Where a folding drone arm's cables enter the frame, they cross a hollow aluminium member through a 27 mm hole in each of its two walls. The member is 16 mm thick overall. We need something that keeps the cut edges off the cables.

An 8 mm hose, two 4.4 mm power leads, a 2.8 mm signal lead and at some places two 2.4 mm aerial leads pass through. They slide up to 50 mm each time the arm is folded. At assembly a plug of 16 × 8.2 mm has to go through as well. The next hole's centre is only 32 mm away and gets the same treatment. Expect water, crop chemicals and sun. Four per drone, 1,200 a year.

Sliding cables could snag on the second wall if each hole were lined separately, so one sleeve runs right through both. EPDM stands up to water and sun and is soft enough to fold and snap in by hand. It also bears diluted spray, but the oils and solvents in some undiluted crop chemicals swell it: rinse spills off, and replace a sleeve that has swollen.

The sleeve is 27 mm outside with a 1.5 mm wall, leaving a 24 mm bore. The plug measures 18 mm across its corners, so it passes easily. A flange at each end, 1.5 mm thick and 30 mm across, holds the sleeve in place over the 16 mm member. Two neighbours at 32 mm centres then keep 2 mm between their flanges; a much wider flange would overlap.

It is compression moulded round a mandrel that forms the bore and is drawn out sideways. The shape is the same from both ends, so it cannot be fitted the wrong way round.

The model, in CadQuery:

```python
"""Rail grommet. Lines a port, through which hose and leads slide as the arm folds; its axis is X."""

import cadquery as cq

RAIL_W = 16
CABLE_PORT_D = 27
GROMMET_WALL = 1.5

r, half, wall = CABLE_PORT_D / 2, RAIL_W / 2, GROMMET_WALL
end = [(half + wall, r - wall), (half + wall, r + wall), (half, r + wall), (half, r)]
grommet = (
    cq.Workplane("XY")
    .polyline([*end, *((-x, y) for x, y in reversed(end))])
    .close()
    .revolve(360, (0, 0, 0), (1, 0, 0))
)

result = grommet
```
